Job: the lower, longer layer of the spring that returns a prosthetic foot's toes after push-off. All distances are ahead of the leg's axis.

A shorter layer, 2 mm thick and ending at 168 mm, is bonded on top. Together they are clamped under a rigid keel by two M4 screws at 80 and 93 mm, through a plate 20 × 28 mm. The keel's flat seat starts at 72 mm. From 108 mm its underside curves up on an 85 mm radius, through 23 degrees, and the spring wraps it at each step.

The tip, in a knitted sock 0.5 mm thick, sits snugly in a toe pocket in the shell. The pocket is 45.5 mm wide at 167 mm. At its end, 183.5 mm, only the 22.5 mm on the big toe's side remain. The spring goes in through an ankle opening 79 × 51 mm. It works damp, for years of walking. Yearly need: 3,000.

The layer has to bend round the keel at every step without cracking. I choose nitrile rubber belting on woven nylon, warp lengthwise, 2 mm thick. The weave gives stiffness and keeps the rubber from creeping out of the clamp.

With the second layer bonded on, the spring is 4 mm thick and its outer face strains by 2 / 87 = 2.3% on the keel's curve; the tighter bend just past it is to be tested. Belting of that thickness made for 65 mm pulleys takes about 6%.

It is a flat outline, so a steel-rule die cuts it in one stroke, holes included. It runs from 72 to 183 mm, 111 mm long. The 44 mm width passes the ankle opening and, with 0.5 mm of sock on each side, fills the pocket to within 0.5 mm. The tip is cut back by 17 mm along the lesser toes to follow the pocket, with 9 mm corners. Two 4.5 mm holes clear the screws and also take the pins that line up the layers for bonding.

The part in build123d (millimetres):

```python
"""Long belt ply, for a right foot.

The origin is on the leg's axis, at the ply's underside. Ahead is -y, and the big toe's side is +x.
"""

from build123d import *

BELT_W = 44
PLY_T = 2
BELT_REAR_Y = -72
LONG_PLY_Y = -183
TIP_SWEEP, TIP_CHEEK, TIP_R, PLY_CORNER = 17, 23, 9, 6  # the tip is cut back along the lesser toes
SCREW_YS = (-93, -80)
SCREW_HOLE = 4.5


def rounded(corners):
    """A flat outline through (u, v, radius) corners."""
    with BuildSketch() as outline:
        with BuildLine():
            Polyline([corner[:2] for corner in corners], close=True)
        make_face()
        for u, v, radius in corners:
            if radius:
                fillet(outline.vertices().sort_by_distance((u, v, 0))[0], radius)
    face = outline.face()
    return face if face.normal_at().Z > 0 else -face


def ply_corners(tip_y):
    half = BELT_W / 2
    return [(-half, tip_y + TIP_SWEEP, TIP_R), (TIP_CHEEK - half, tip_y, TIP_R), (half, tip_y, TIP_R), (half, BELT_REAR_Y, PLY_CORNER), (-half, BELT_REAR_Y, PLY_CORNER)]


tip_y = LONG_PLY_Y

with BuildPart() as ply:
    with BuildSketch():
        add(rounded(ply_corners(tip_y)))
        with Locations([(0, y) for y in SCREW_YS]):
            Circle(SCREW_HOLE / 2, mode=Mode.SUBTRACT)
    extrude(amount=PLY_T)

result = ply.part
```
